- Rotating half of a friction damper that steadies a vehicle's steering pivot.
- It presses upward on a fixed lining ring, 94 mm outside and 60 mm inside, with friction 0.35.
- Two springs push it up with 109 N each, through pins 38.5 mm either side of the pivot axis. Each pin enters from below with a 6.03 mm spigot, 2.8 mm long, and also turns the disc.
- A fixed housing, 58 mm in diameter, stands in its middle and must not touch it.
- Torque: 2.9 N m, or 38 N on each pin.
- It may stand still for days in damp air and must not stick to the lining.
- 400 a year.

Rust would glue a steel disc to its lining over a damp weekend, and a coating would wear off. Stainless 304 needs neither care nor coating, so I leave it bare.

The lining's outline serves for the disc too: 94 mm outside, 60 mm inside. That leaves 1 mm all round the housing. A flat ring like this comes straight off the laser, and tumbling takes off the burr that would score the lining.

At 3 mm the sheet takes the whole 2.8 mm spigot and keeps its end 0.2 mm below the friction face. The two 6 mm seats are reamed, since a laser-cut hole is too rough for a press fit. They lie on the ring's middle line, with 5.5 mm of metal on either side.

CAD program (FreeCAD, mm):

```python
"""Damper disc."""

import FreeCAD as App
import Part
from FreeCAD import Vector

SIDES = (1, -1)  # left, right
PLATE = 3
DAMPER_D = 94
DAMPER_BORE = 60
DAMPER_PINS = [(s * (DAMPER_D + DAMPER_BORE) / 4, 0) for s in SIDES]
DAMPER_SPIGOT = 6

disc = Part.makeCylinder(DAMPER_D / 2, PLATE)
disc = disc.cut(Part.makeCylinder(DAMPER_BORE / 2, PLATE))
for x, y in DAMPER_PINS:
    disc = disc.cut(Part.makeCylinder(DAMPER_SPIGOT / 2, PLATE, Vector(x, y, 0)))

result = disc
Part.show(result)
```
